Inside a storage drum, a fixed mast carries the upper end of an indexing drive. Design the shelf on the mast's top, one a year.

Datum: the mast's axis. Angles are from the line to the crank shaft.

- Mast: 40 mm outside, 20 mm bore for cables. It has three M4 threads at 15 mm radius, at 0, 120 and 240 degrees, and two 4 mm dowels at the same radius, at 150 and 330.
- Crank shaft: 70 mm from the axis, in a flanged bearing 22 mm in diameter. This distance sets the drive's play.
- Three pillars, 10 mm in diameter with M4 threads, stand on the shelf at 58 mm radius, at 90, 180 and 270 degrees.
- An M5 x 0.5 sensor looks down at 105 mm radius, at 0 degrees.
- The indexing pin works below the shelf, and its push loads the bearing with up to 210 N, square to the line of centres.
- Free radius: 140 mm.

The shelf's main task is to hold 70 mm between mast and crank shaft. I cut it from 5 mm 6061 plate and ream the bearing seat and both dowel holes, because a laser edge isn't accurate enough for either.

The 210 N acts 70 mm from the mast, so it twists the shelf with 14.7 N m. If the dowels took all of it, 30 mm apart, each would carry 490 N. Each also takes half of the push itself, 105 N, at 30 degrees to that on the worse one, which so carries 583 N. On 4 mm by 5 mm of plate that is 29 MPa, so the thickness is enough, and the screws needn't locate anything.

A full disc would block the view and weigh more. I keep only a 56 mm hub and arms where something is held: 38 mm wide to the bearing, 20 mm to each pillar and 16 mm to the sensor. The hub's 20 mm hole continues the mast's bore.

The bearing's seat has a small chamfer on top, where the bearing is pressed in down to its flange.

The model, in FreeCAD:

```python
"""Upper shelf. The origin is on the mast's axis, in the shelf's underside; the line to the crank shaft lies at -60 degrees from x."""

import math
import FreeCAD as App
import Part
from FreeCAD import Vector


def polar(radius, degrees):
    return Vector(radius * math.cos(math.radians(degrees)), radius * math.sin(math.radians(degrees)), 0)


def ring_of(radius, count, start=0):
    return [polar(radius, start + 360 * k / count) for k in range(count)]


M4 = 4
CLEAR = {M4: 4.5}
LEAD_IN = 0.4
TIGHT = 0.02
BEARING = 22
BEARING_SEAT = BEARING - TIGHT / 2  # M7
SENSOR_HOLE = 5.3
MODULE = 1
STATIONS = 6
INDEX = 360 / STATIONS
THICK = 5
MAST_BORE = 20
MAST_SCREWS = ring_of(15, 3, 60)
DOWEL = 4
MAST_DOWELS = ring_of(15, 2, 90)
PINION_TEETH = 20
GEAR_TEETH = 120
CENTRES = MODULE * (PINION_TEETH + GEAR_TEETH) / 2
CRANK_R = CENTRES * math.sin(math.radians(INDEX / 2))
UPPER_CRANK_ANGLE = -60
UPPER_CRANK = polar(CENTRES, UPPER_CRANK_ANGLE)
UPPER_PILLARS = [polar(58, UPPER_CRANK_ANGLE + a) for a in (90, 180, 270)]


def holes(d, points):
    """Cutters for round holes through the shelf."""
    return [Part.makeCylinder(d / 2, THICK, p) for p in points]


def strap(a, b, width):
    """A round-ended strip from centre a to centre b."""
    end = (b - a) * (width / 2 / a.distanceToPoint(b))
    side = Vector(-end.y, end.x, 0)
    outline = Part.Wire([
        Part.LineSegment(a - side, b - side).toShape(),
        Part.Arc(b - side, b + end, b + side).toShape(),
        Part.LineSegment(b + side, a + side).toShape(),
        Part.Arc(a + side, a - end, a - side).toShape(),
    ])
    return Part.Face(outline).extrude(Vector(0, 0, THICK))


def lead_in(d, points, along=Vector(0, 0, -1)):
    """Chamfers at the mouths of seats and bores."""
    return [Part.makeCone(d / 2 + LEAD_IN, d / 2 - LEAD_IN, 2 * LEAD_IN, p, along) for p in points]


UPPER_SENSOR = polar(CENTRES + CRANK_R, UPPER_CRANK_ANGLE)
MAST = Vector(0, 0, 0)

disc = Part.makeCylinder(28, THICK)
disc.rotate(MAST, Vector(0, 0, 1), UPPER_CRANK_ANGLE)  # the seam lies inside the crank's strap
straps = [strap(MAST, p, 20) for p in UPPER_PILLARS]
straps.append(strap(MAST, UPPER_CRANK, 38))
straps.append(strap(UPPER_CRANK, UPPER_SENSOR, 16))
shelf = disc.multiFuse(straps).removeSplitter()

shelf = shelf.cut(
    holes(BEARING_SEAT, [UPPER_CRANK])
    + holes(MAST_BORE, [MAST])
    + holes(CLEAR[M4], MAST_SCREWS + UPPER_PILLARS)
    + holes(SENSOR_HOLE, [UPPER_SENSOR])
    + holes(DOWEL + TIGHT, MAST_DOWELS)
)
shelf = shelf.cut(lead_in(BEARING_SEAT, [UPPER_CRANK + Vector(0, 0, THICK)]))

result = shelf
Part.show(result)
```
